- Hinge for a finger grip that pulls back and unlatches the pusher of a staple magazine.
- The pusher has two sheet ears, 1 mm thick, with outer faces 18.6 mm apart and 4.1 mm holes.
- The grip sits between the ears and has a 4.2 mm bore.
- The grip tilts about 5 degrees by hand at each loading.
- Load: about 20 N, from the feed spring and the latch.
- The shaft must not work its way out, and the grip must be replaceable with hand tools.
- Dry warehouse. 4,000 a year.

Twenty newtons on a 4 mm shaft is almost nothing, so the choice turns on holding it in place and making it easily. A riveted end would hold, but the grip could then not be changed. Two standard E-clips can be pulled off with pliers.

The shaft is turned from free-cutting steel 11SMnPb30 and blackened against rust. It needs no hardening for a few degrees of tilt at each loading.

At 4 mm it turns freely in both the ears and the grip. The clip grooves are 3.2 mm across and 0.7 mm wide for a 0.6 mm clip. They start 0.05 mm outside the ears, so the clips don't pinch the sheet. The length of 23 mm leaves 1.45 mm beyond each groove, enough shoulder to hold the clip. Chamfered ends help it through the ears and the grip.

The model, in FreeCAD:

```python
"""Shaft."""

import FreeCAD as App
import Part
from FreeCAD import Vector

EAR_X = 9.3
SHAFT_D = 4


def grooved_pin(d, length, groove_d, groove_w, groove_at):
    r, end, a, b = d / 2, length / 2, groove_at - groove_w / 2, groove_at + groove_w / 2
    half = [(r, a), (groove_d / 2, a), (groove_d / 2, b), (r, b), (r, end - 0.3), (r - 0.3, end), (0, end)]
    points = half + [(x, -z) for x, z in reversed(half)]
    profile = Part.makePolygon([Vector(x, 0, z) for x, z in points + points[:1]])
    return Part.Face(profile).revolve(Vector(0, 0, 0), Vector(0, 0, 1), 360)


CLIP_X = EAR_X + 0.4
SHAFT = (SHAFT_D, 23, 3.2, 0.7, CLIP_X)  # grooves for DIN 6799 3.2

result = grooved_pin(*SHAFT)
Part.show(result)
```
